Requirements for the plate that hangs a wrist motor in the side wall of a robot's forearm. Origin on the motor axis, x along the belt, z across it.
- Wall: a milled face 66 long by 88 high, with a window from x −30 to 24 and z ±23. The motor's body passes inward through it.
- Wall threads: four M4, at x ±16, z ±33.
- Motor: 40 square, pilot 30, flange 5 thick, held by four M3 × 8 screws on a 46 mm circle at 45°. They enter from the motor's side.
- Belt: driven pulley 136.5 mm away, peak pull about 59 N. Tension is set by sliding the motor 1.5 mm either way.
- The joint is serviced by fitters with hand keys. 300 a year.

The plate bridges the window and lets the motor hang inside the wall, so only the plate, the shaft and its pulley stand outside. It is a flat laser-cut blank of mild steel, zinc-plated.

At 50 × 80 mm with 5 mm corners it stays inside the milled face with room to slide. Four M4 slots, each with 3 mm of travel along x, let a fitter tension the belt and lock it from outside. They sit 33 mm above and below the axis, on solid wall beyond the window.

The sheet is 3.04 mm thick. An M3 × 8 screw leaves 3 mm beyond the flange, so the plate is tapped and the screws end flush. The 30.2 mm hole locates the motor's pilot.

The model, in build123d:

```python
"""J5 motor plate, lying flat: y here is the brief's z, and the wall and the motor's flange bear on z = 0."""

import math
from collections import namedtuple
from build123d import *

X, Y, Z = Vector(1, 0, 0), Vector(0, 1, 0), Vector(0, 0, 1)
CLEAR = {3: 3.4, 4: 4.5, 5: 5.5, 6: 6.6, 8: 9, 10: 11, 12: 14}
Bolts = namedtuple("Bolts", "circle count size start", defaults=(0,))
Key = namedtuple("Key", "width length sunk middle")  # DIN 6885 A; a motor comes with its key
Servo = namedtuple("Servo", "name square length pilot bolts shaft reach flange key")
SERVO_40L = Servo("Servo 40L", 40, 102, 30, Bolts(46, 4, 3, 45), 8, 25, 5, Key(3, 14, 1.8, 16.5))


def facing(at, way):
    """The plane at a point that looks along way."""
    return Plane(at, x_dir=Y if abs(way.X) > 0.5 else X - way * way.X, z_dir=way)


def polar(radius, angle):
    return radius * math.cos(math.radians(angle)), radius * math.sin(math.radians(angle))


def ring(bolts, at=(0, 0, 0), way=Z):
    return [facing(at, way).from_local_coords(polar(bolts.circle / 2, bolts.start + k * 360 / bolts.count)) for k in range(bolts.count)]


def corners(u, v):
    return [(u, v), (-u, v), (-u, -v), (u, -v)]


def outline(circles, inset=0):
    """The face bounded by arcs (u, v, radius) and their tangents, anticlockwise; a negative radius is a hollow."""
    circles = [(Vector(u, v), r - inset) for u, v, r in circles]
    normals = []
    for (a, ra), (b, rb) in zip(circles, circles[1:] + circles[:1]):
        along, lean = (b - a).normalized(), (ra - rb) / (b - a).length
        normals.append(along * lean + along.cross(Z) * math.sqrt(max(round(1 - lean ** 2, 12), 0)))
    rim = []
    for k, (centre, r) in enumerate(circles):
        onward, onward_r = circles[(k + 1) % len(circles)]
        rim.append(Edge.make_tangent_arc(centre + normals[k - 1] * r, Z.cross(normals[k - 1]), centre + normals[k] * r))
        start, end = centre + normals[k] * r, onward + normals[k] * onward_r
        if (end - start).length > 0.001:
            rim.append(Edge.make_line(start, end))
    return Face(Wire(rim))


def oblong(u0, u1, v0, v1, r):
    return [(u1 - r, v1 - r, r), (u0 + r, v1 - r, r), (u0 + r, v0 + r, r), (u1 - r, v0 + r, r)]


J5_PLATE_SCREWS = corners(16, 33)
Blank = namedtuple("Blank", "thickness outline holes windows slots taps", defaults=((), (), (), ()))
SLIDE = 3


def centred(length, width, radius):
    return oblong(-length / 2, length / 2, -width / 2, width / 2, radius)


def motor_plate(thickness, edge, servo, screws, size):
    return Blank(thickness, edge, [(0, 0, servo.pilot + 0.2)], (), [(x, y, CLEAR[size], 0) for x, y in screws], (ring(servo.bolts), servo.bolts.size))


J5_MOTOR_PLATE = motor_plate(3.04, centred(50, 80, 5), SERVO_40L, J5_PLATE_SCREWS, 4)


def blank_face(blank):
    with BuildSketch() as sketch:
        if isinstance(blank.outline, list):
            add(outline(blank.outline))
        else:
            Circle(blank.outline / 2)
        for x, y, diameter in blank.holes:
            with Locations((x, y)):
                Circle(diameter / 2, mode=Mode.SUBTRACT)
        for x, y, width, angle in blank.slots:
            with Locations((x, y)):
                SlotCenterToCenter(SLIDE, width, angle, mode=Mode.SUBTRACT)
        for window in blank.windows:
            add(outline(window), mode=Mode.SUBTRACT)
    return sketch.face()


blank = J5_MOTOR_PLATE

with BuildPart() as part:
    extrude(blank_face(blank), blank.thickness, dir=Z)
    if blank.taps:
        with Locations(*blank.taps[0]):
            Hole(blank.taps[1] / 2)

result = part.part
```
